In our telescopic mast each moving frame slides up inside the next one out. At the head of the outer of the two, a steel cap closes each rail, and on it we need a part that guides the moving rail sideways.

The cap's face is 150 mm long and 20 mm high and takes M5 screws. The moving rail's web passes in front of it: flat, painted steel, 150 mm wide, travelling 2,710 mm at 130 mm/s. Your face should stand 0.5 mm from the web when new; the flanges of the capped rail end 2 mm from it. The cap is cut to suit your part, up to 12 mm thick.

With a 1.6 t load 75 mm off centre, the web leans on it with 1.5 kN; allow 3 kN for sway. No grease, because dust sticks to it. It will wear, so a fitter must be able to change it. Four per truck, 800 a year.

Dry sliding on paint calls for a plastic that needs no grease: acetal, sawn from 8 mm strip and drilled.

The pad is 100 x 20 mm, the full height of the cap. Less its two screw holes it bears on about 1,640 mm², so 3 kN presses with 1.8 MPa. Acetal bears that easily; how fast it wears dry at this speed is to be tested.

The thickness is a sum. The screw heads lie 2 mm below the face, so they are not the first steel to touch the web: the capped rail's flanges end only 1.5 mm behind the new face. That is the wear allowance, and the pad must be changed before it is used up. A countersunk M5 head takes 3.1 mm more, and 2.9 mm stays under it to hold the pad. Together that makes 8 mm. Two screws, 70 mm apart, keep the pad from turning. To change it, a fitter unscrews the cap and lifts it off with its pad. Both ends are alike, so it can't be fitted the wrong way round.

CAD program (build123d, mm):

```python
"""Head pad."""

import math
from build123d import *

Z = Vector(0, 0, 1)
NEAR, FAR = SIDES = (-1, 1)
CUT = Mode.SUBTRACT
CLEAR = {3: 3.4, 4: 4.5, 5: 5.5, 6: 6.6, 8: 9, 10: 11, 12: 13.5, 16: 17.5}
SUNK = 0.2  # a countersunk head usually lies so far below its face; in this pad it lies WEAR below
WEAR = 2
HEAD_PAD = (100, 20, 8)
HEAD_PAD_SCREW = 35


def tan(degrees):
    return math.tan(math.radians(degrees))


def about(middle, size):
    return middle - size / 2, middle + size / 2


def block(xs, ys, zs, mode=Mode.ADD):
    with Locations((sum(xs) / 2, sum(ys) / 2, sum(zs) / 2)):
        Box(abs(xs[1] - xs[0]), abs(ys[1] - ys[0]), abs(zs[1] - zs[0]), mode=mode)


def rod(d, starts, way, length, mode=Mode.ADD):
    with Locations(*[Plane(tuple(p), z_dir=way) for p in starts]):
        Cylinder(d / 2, length, align=(Align.CENTER, Align.CENTER, Align.MIN), mode=mode)


def hole(d, starts, way, depth, point=False):
    """Round holes; a blind one ends in the drill's point."""
    rod(d, starts, way, depth, CUT)
    if point:
        with Locations(*[Plane(Vector(p) + way * depth, z_dir=way) for p in starts]):
            Cone(d / 2, 0, d / 2 / tan(59), align=(Align.CENTER, Align.CENTER, Align.MIN), mode=CUT)


def countersunk(d, starts, way, depth, sunk=SUNK):
    """Seats for ISO 10642 heads, so far below the face."""
    hole(CLEAR[d], starts, way, depth)
    with Locations(*[Plane(tuple(p), z_dir=way) for p in starts]):
        Cone(1.12 * d + sunk, d / 2, 0.62 * d + sunk, align=(Align.CENTER, Align.CENTER, Align.MIN), mode=CUT)


size = HEAD_PAD
screw = HEAD_PAD_SCREW

with BuildPart() as part:
    length, width, t = size
    block(about(0, length), about(0, width), (0, t))
    countersunk(5, [(s * screw, 0, t) for s in SIDES], -Z, t, WEAR)

result = part.part
```
